Design a servo motor's middle body. It holds the stator, joins two end castings and sheds about 200 W to still air. Distances run from its front face; x and y from the axis.

- Stator: 82 mm across, from 42 to 182 mm, up to 150 °C, reacting 12 N m. A notch 3.6 mm wide runs along its underside, floor 38.5 mm from the axis.
- Front flange: 100 mm square, register 85.92 by 7.85 mm, eight M4 screws at (±44.5, ±29.5) and (±29.5, ±44.5), reaching 12 mm in.
- Rear casting: starts at 215 mm, register 79.92 by 5 mm, M4 screws at (±44.5, ±29.5), a 3 mm dowel at (36.5, 36.5).
- Four M8 bolts, up to 35 mm long with 16 mm washers, enter the flange from behind, at the corners of a 115 mm circle.

Both joints take 2 mm O-rings and must meet IP67. 3,000 a year.

One section over 215 mm, with cooling fins, calls for an extrusion; 6063 extrudes finely and conducts well. The outside is 98 mm square. Grooves 6 mm deep lie off the middle of each face, where the square leaves spare metal: 6.8 mm remains over the stator.

The bore is 86 mm for the front register and 81.91 mm over the stator, a 0.09 mm shrink fit. A step to 80 mm at 182 mm stops the stack and takes the rear register. The fit is lost about 95 K above room temperature, so an M5 hole from below at 112 mm takes a dog screw into the notch, and a second at 40.25 mm takes one that blocks the stack's front.

The corner fins are milled away for the first 48 mm, with 16.5 mm round each bolt for its washer. O-ring grooves 1.55 mm deep squeeze the cord by about a fifth. Both M5 screws need thread sealant.

CAD program (CadQuery, mm):

```python
"""Housing. z = 0 is its front face, and y points up.

Names ending in _X are distances behind the front flange's mounting face, which lies FLANGE_T ahead of z = 0.
"""

import cadquery as cq
from math import radians, tan

PITCH = {2.5: 0.45, 3: 0.5, 4: 0.7, 5: 0.8}
DRILL_POINT = 140
LEAD = 0.5  # lead-in chamfer of seats and spigots
ORING_DEPTH = 1.55
ORING_WIDTH = 2.7
FLANGE_T = 15
MOUNT_PCD = 115
TIE_ALONG, TIE_OUT = 29.5, 44.5  # M4 screws into the housing
TIE_THREAD = 14
FRONT_REGISTER_D = 86
FRONT_BEARING_W = 10
FRONT_BEARING_X = 13
RETAINER_X = FRONT_BEARING_X + FRONT_BEARING_W
HOUSING_SIDE, HOUSING_L, PROFILE_R = 98, 215, 0.5
HALF = HOUSING_SIDE / 2
GROOVES = ((13, 16.5, 1.2), (20.5, 24.5, 6))  # from, to, depth
BAND_EDGE = 34
CORNER_FINS = ((BAND_EDGE, 43.5), (35.6, 43.5), (37.9, HALF), (39.9, 48.3), (37.3, 41.3), (38.9, 40.4), (44.1, 45.6))
RELIEF_L, RELIEF_D = 48, 16.5  # round each mounting bolt, wide enough for its washer
REAR_REGISTER_D = 80
ORING_FROM = 2
SHRINK_FIT, ENTRY_PLAY = 0.09, 0.4  # it centres the stack; above 115 C it is gone, and the two stator screws hold
DOG_D = 3.5
STOP_ASIDE = 8
DOWEL_AT = (36.5, 36.5)
DOWEL_D = 3
DOWEL_DEPTH = 6
STATOR_X = 57
STATOR_D = 82
STACK_L = 140
KEY_NOTCH_R = 38.5


def slope(angle):
    return tan(radians(angle))


def revolved(points):
    """A round piece from its half section (radius, z)."""
    return cq.Workplane("XZ").polyline(points).close().revolve(360, (0, 0, 0), (0, 1, 0))


def four_ways(quarter):
    """A whole outline from its first quarter, mirrored about both axes."""
    half = [*quarter, *((-x, y) for x, y in reversed(quarter))]
    return [*half, *((-x, -y) for x, y in half)]


def drill_depth(d, thread):
    """How deep the full diameter of the tap drill goes."""
    return thread + 3 * PITCH[d]


def blind_hole(d, depth, thread=False):
    """A drilled hole along -z that ends in the drill's point; with a thread, d is its major diameter."""
    r, end = ((d - PITCH[d]) / 2, drill_depth(d, depth)) if thread else (d / 2, depth)
    points = [(0, 0), (d / 2, 0), (d / 2, -depth), (r, -depth), (r, -end), (0, -end - r / slope(DRILL_POINT / 2))]
    return revolved(list(dict.fromkeys(points)))


def at_places(tool, z, places):
    """Copies of a tool at places on the level z."""
    shape = tool.val()
    return cq.Workplane("XY", origin=(0, 0, z)).pushPoints(places).eachpoint(lambda loc: shape.moved(loc), True)


SIDE_TIES = [(sx * TIE_OUT, sy * TIE_ALONG) for sx in (1, -1) for sy in (1, -1)]
FRONT_TIES = [*SIDE_TIES, *((y, x) for x, y in SIDE_TIES)]


def housing_profile():
    """The extruded section: on each face a centre band, two grooves each side and two screw bands; three fins at each corner."""
    eighth = [p for a, b, deep in GROOVES for p in ((a, HALF), (a, HALF - deep), (b, HALF - deep), (b, HALF))]
    eighth += [(BAND_EDGE, HALF), *CORNER_FINS]
    points = four_ways([*((y, x) for x, y in eighth), *reversed(eighth)])
    return cq.Sketch().polygon([*points, points[0]]).vertices().fillet(PROFILE_R).reset()


SEAT_FROM, SEAT_TO = STATOR_X - FLANGE_T - 2, STATOR_X + STACK_L - FLANGE_T
REGISTER_DEPTH = RETAINER_X - FLANGE_T + 1
HOUSING_BORE = [(FRONT_REGISTER_D / 2 + LEAD, 0), (FRONT_REGISTER_D / 2, LEAD), (FRONT_REGISTER_D / 2, REGISTER_DEPTH), ((STATOR_D + ENTRY_PLAY) / 2, REGISTER_DEPTH + 2),
                ((STATOR_D + ENTRY_PLAY) / 2, SEAT_FROM - 1), ((STATOR_D - SHRINK_FIT) / 2, SEAT_FROM), ((STATOR_D - SHRINK_FIT) / 2, SEAT_TO), (REAR_REGISTER_D / 2, SEAT_TO)]
HOUSING_MOUTH = [(REAR_REGISTER_D / 2 + ORING_WIDTH, HOUSING_L), (REAR_REGISTER_D / 2 + ORING_WIDTH, HOUSING_L - ORING_DEPTH),
                 (REAR_REGISTER_D / 2 + 0.3, HOUSING_L - ORING_DEPTH), (REAR_REGISTER_D / 2, HOUSING_L - ORING_DEPTH - 0.3)]
STATOR_SCREWS = ((0, STATOR_X + STACK_L / 2), (STOP_ASIDE, STATOR_X - DOG_D / 2))  # aside, behind the mounting face

housing = cq.Workplane("XY").placeSketch(housing_profile()).extrude(HOUSING_L)
housing = housing.cut(revolved([(0, 0), *HOUSING_BORE, *HOUSING_MOUTH[::-1], (0, HOUSING_L)]))
oring_groove = cq.Workplane("XY", origin=(0, 0, ORING_FROM)).circle(FRONT_REGISTER_D / 2 + ORING_DEPTH).extrude(ORING_WIDTH)
housing = housing.cut(oring_groove)

# The corner fins are cut back for the mounting bolts
relief = (
    cq.Workplane("XY")
    .rarray(2 * BAND_EDGE + 30, 2 * BAND_EDGE + 30, 2, 2)
    .rect(30, 30)
    .extrude(RELIEF_L)
    .edges("|Z")
    .fillet(RELIEF_D / 2)
)
bolts = cq.Workplane("XY").polarArray(MOUNT_PCD / 2, 45, 360, 4).circle(RELIEF_D / 2).extrude(RELIEF_L)
housing = housing.cut(relief.union(bolts))

stator_screws = (
    cq.Workplane("XZ", origin=(0, -HALF, 0))
    .pushPoints([(aside, x - FLANGE_T) for aside, x in STATOR_SCREWS])
    .circle(2.5)  # M5
    .extrude(KEY_NOTCH_R - HALF)
)
housing = housing.cut(stator_screws)

tie_hole = blind_hole(4, TIE_THREAD, thread=True)
housing = housing.cut(at_places(tie_hole.rotate((0, 0, 0), (1, 0, 0), 180), 0, FRONT_TIES))
housing = housing.cut(at_places(tie_hole, HOUSING_L, SIDE_TIES))
housing = housing.cut(at_places(blind_hole(DOWEL_D, DOWEL_DEPTH), HOUSING_L, [DOWEL_AT]))

result = housing
```
